The moving jaw of a toy vise presses work against a flat apron 60 mm high, and travels 30 mm. Sizes are from the screw's axis, at the apron's mid-height, and from the jaw's gripping face. The screw passes through with a 19.9 mm journal. In front, a hub 30 mm across pushes on the jaw, 15 mm from the gripping face. Behind, a collar 28 mm across draws it open; it lies between 0.5 and 5.5 mm from the gripping face and must never touch the work. Two 12 mm beech guide rods, 40 mm to each side, are to be fixed in the jaw. On the left, a bolt head on the apron begins 68 mm from the axis; on the right the apron ends at 105 mm. The hub pushes with about 150 N, and the work may sit at one end of the jaw. Children use it indoors; 20,000 a year.

Hub and collar fix the thickness at 15 mm. The jaw is 120 mm long, which stays 8 mm clear of the bolt head, and 59 mm high, just inside the apron. It is pine with the grain lengthwise, because the worst load bends it that way: 150 N at one end, 60 mm out, is 9 N m. Beside the collar's recess 30 mm of full thickness remain, which gives 8 MPa.

The recess is 29 mm across and 6 mm deep. It leaves a 9 mm web between collar and hub, with 0.5 mm of end play, and a 20.5 mm hole for the journal.

Each guide rod is glued into a socket 4 mm deep and drawn tight by a screw from the front. The screw's head lies at the bottom of a 13 mm bore, 6 mm deep, so it doesn't stand out.

Sockets and recess are routed from behind, and the rest from the front, where the edges are rounded to 1.5 mm. The edges round the gripping face are rounded to 1 mm, from behind: left sharp, pine splinters there, where children's fingers reach when the vise is open. Varnish protects the wood.

The part in CadQuery (millimetres):

```python
"""Jaw."""

import cadquery as cq

EDGE = 1.5
FINE_EDGE = 1  # round the gripping face
CORNER = 2
RUN, GLUE = 0.5, 0.1  # play of a running fit and of a glued one
LONG_HOLE = 3.8
LONG_SINK = 7
JAW_L = 120
JAW_H = 59
JAW_T = 15
GUIDE_X, JAW_BORE_D, JAW_BORE_DEPTH, JAW_BORE_SINK = 40, 13, 6, 15
GUIDE_D = 12
GUIDE_SOCKET = 4
JOURNAL_D = 20
COLLAR_D = 28
COLLAR_T = 5
COLLAR_ROOM = COLLAR_T + 2 * RUN  # the collar lies in the jaw, under its gripping face

jaw = (
    cq.Workplane("XY")
    .box(JAW_L, JAW_H, JAW_T, centered=(True, True, False))
    .edges("|Z")
    .fillet(CORNER)
    .faces(">Z")
    .edges()
    .fillet(EDGE)
    .faces("<Z")
    .edges()
    .fillet(FINE_EDGE)
)
jaw = (
    jaw.faces("<Z")
    .workplane(origin=(0, 0, 0))
    .cboreHole(JOURNAL_D + RUN, COLLAR_D + 2 * RUN, COLLAR_ROOM)
)
jaw = (
    jaw.faces(">Z")
    .workplane(origin=(0, 0, 0))
    .rarray(2 * GUIDE_X, 1, 2, 1)
    .cskHole(JAW_BORE_D, JAW_BORE_SINK, 90, depth=JAW_BORE_DEPTH)
)
jaw = (
    jaw.faces(">Z")
    .workplane(offset=-JAW_BORE_DEPTH, origin=(0, 0, 0))
    .rarray(2 * GUIDE_X, 1, 2, 1)
    .cskHole(LONG_HOLE, LONG_SINK, 90)
)
jaw = (
    jaw.faces("<Z")
    .workplane(origin=(0, 0, 0))
    .rarray(2 * GUIDE_X, 1, 2, 1)
    .hole(GUIDE_D + GLUE, GUIDE_SOCKET)
)

result = jaw
```
